Job: the adjustable inner race at the outer end of a bicycle pedal's spindle. Screwing it inward takes up the play of both bearings, so it must turn finely and then hold still while a locknut is tightened over a keyed washer.

Measured outward from the plane of the ball centres:
- thirteen 3.175 mm balls on a 14.2 mm circle, 45 degree contact, pushed inward by this part;
- the cup round them is 17.46 mm inside, with its floor at -1.6 mm and its rim at 3.5 mm;
- beyond the rim the housing is 20.6 mm across, and tools come in from that end;
- the spindle has a 5/16 x 26 thread (7.94 x 0.977 mm) ending at 11.8 mm, which must also hold the 0.91 mm washer, 12.8 mm across, and a 4 mm nut.

The row carries 836 N in the worst case. Greased, 300,000 a year.

The track needs a hard skin and the thread a tough core, so the cone is case-hardening steel 16MnCr5. It is cold formed with its hexagon, pierced and tapped while soft, then hardened and ground on the track. Hexagon, flange and track all leave the die along the axis.

The track has a 1.7 mm radius and runs out to a 10.95 mm nose, which leaves 1.5 mm of steel over the thread. The nose ends about 1 mm short of the cup's floor, so the cone can be run in freely. A 16.9 mm flange backs the track and nearly fills the cup, which helps to keep the grease in.

The 13 mm hexagon is 3.4 mm high. It stands 2.9 mm out of the cup and leaves 2.8 mm round its corners for a thin socket. The whole cone is 7.1 mm long, about seven turns of thread, and a quarter turn moves it 0.24 mm.

The part in OpenSCAD (millimetres):

```openscad
// Cone. z = 0 is the hexagon's outer face, 6.4 mm outward of the ball centres, and z runs inward.

$fn = 96;

BALL_D = 3.175;
RACE_R = 1.7;
BALL_PLAY = 0.01;
CUP_D = 20.4;
CUP_T = 1.47;
CUP_ARC_R = CUP_D / 2 - CUP_T - RACE_R;
CONTACT = (RACE_R - BALL_D / 2 - BALL_PLAY) * sin(45);  // from a race's centre to the ball's
BALL_R = CUP_ARC_R + CONTACT;
TRACK_R = BALL_R + CONTACT;
SHANK_R = TRACK_R - RACE_R;
SHIELD_D = 16.9;  // the flange, 0.28 mm clear of the cup's wall all round
TIP_D = 7.94;
CONE_AF = 13;
CONE_HEX_H = 3.4;
CONE_FLANGE_H = 1.4;
CONE_NOSE = 0.6;
CONE_H = CONE_HEX_H + CONE_FLANGE_H + RACE_R + CONE_NOSE;

flange = CONE_HEX_H + CONE_FLANGE_H;
eps = 0.01;

module profile() {
    steps = $fn / 4;
    polygon(concat(
        [
            [0, CONE_HEX_H],
            [SHIELD_D / 2, CONE_HEX_H],
            [SHIELD_D / 2, flange]
        ],
        [
            for (i = [0 : steps])
                let (a = 270 - 90 * i / steps)
                [TRACK_R + RACE_R * cos(a), flange + RACE_R + RACE_R * sin(a)]
        ],
        [
            [SHANK_R, CONE_H],
            [0, CONE_H]
        ]
    ));
}

module hexagon() {
    cylinder(d = CONE_AF / cos(30), h = CONE_HEX_H + eps, $fn = 6);
}

module cone() {
    difference() {
        union() {
            rotate_extrude() profile();
            hexagon();
        }
        translate([0, 0, -eps])
            cylinder(d = TIP_D, h = CONE_H + 2 * eps);
    }
}

cone();
```
